A machine's vision computer stands in a sheet-metal box behind the operator's screen. Design the floor of that box; 12 a year.

Datum: x inward from the machine's end face, y from the box's middle; mm.

- The box is 475 wide and ends at x = 500. A frame rail crosses its front, up to x = 60; the rail's top is 2.5 below the floor's underside, and its edges are rounded to 3.
- The side walls have lips turned inward, 22 wide, which lie on the floor. Pilot holes for 4.2 tapping screws are at x = 110 and 460, y = ±226.
- The computer weighs 3.6 kg. Its four feet, for M4, are at x = 300 and 440, y = ±138.
- The computer is fitted and removed from above; nobody can hold a screw underneath.
- Oily dust outside; parts run below, so nothing may fall through.

The load is only 35 N, so plain 1.52 mm steel sheet will do: DC01, laser cut, flat and powder coated. The lips of the side walls already stiffen its edges, and folds would add work without need.

With the computer's weight on two lines at y = ±138 mm and the sheet held at its screws, it sags about 1.4 mm from the computer and 1 mm from its own weight. The computer's own case makes that less.

Four 4 mm holes take M4 studs pressed in from below. The nuts then go on from above, and the holes are closed.

The sheet runs from x = 50 to 500 mm, so it reaches 10 mm over the rail, and meets the rear wall. A sheet that stopped 2 mm behind the rail could be fitted straight from below, but would leave a slot along the rail, about 4.4 mm wide past the rounded edge, through which small things can fall. What rolls off this one's front edge stays on the rail. The sheet goes in from below behind the rail and slides forward under the lips; the 2.5 mm between it and the rail also leave room for its sag. Its tapping-screw holes are 4.5 mm wide, which leaves a little room to square up the box.

The model, in FreeCAD:

```python
"""Screen floor."""

import FreeCAD as App
import Part
from FreeCAD import Vector

bar = 60
rail_lap = 10  # the sheet reaches so far over the rail, so that nothing falls between them
thin = 1.52
screen_y0, screen_y1, screen_x1 = 175, 650, 500
screen_w = screen_y1 - screen_y0
box_screws_x = (110, 460)
computer_at = 370
computer_holes = (70, 138)
clearance = {3: 3.4, 4: 4.5, 5: 5.5, 6: 6.6}


def corners(x, y):
    return [(x * i, y * k) for i in (-1, 1) for k in (-1, 1)]


def flat_piece(x0, y0, x1, y1, r, t, *holes):
    """A plate on XY; holes are pairs of a diameter and its centres."""
    plate = Part.makeBox(x1 - x0, y1 - y0, t, Vector(x0, y0, 0))
    upright = [e for e in plate.Edges if e.BoundBox.ZLength > t / 2]
    plate = plate.makeFillet(r, upright)
    bores = [Part.makeCylinder(d / 2, t, Vector(x, y, 0)) for d, centres in holes for x, y in centres]
    return plate.cut(bores)


def screen_sheet(*holes):
    screws = [(x, s * (screen_w / 2 + thin - 13)) for x in box_screws_x for s in (-1, 1)]
    return flat_piece(bar - rail_lap, -screen_w / 2, screen_x1, screen_w / 2, 2, thin, (clearance[4], screws), *holes)


result = screen_sheet((4, [(computer_at + x, y) for x, y in corners(*computer_holes)]))
Part.show(result)
```
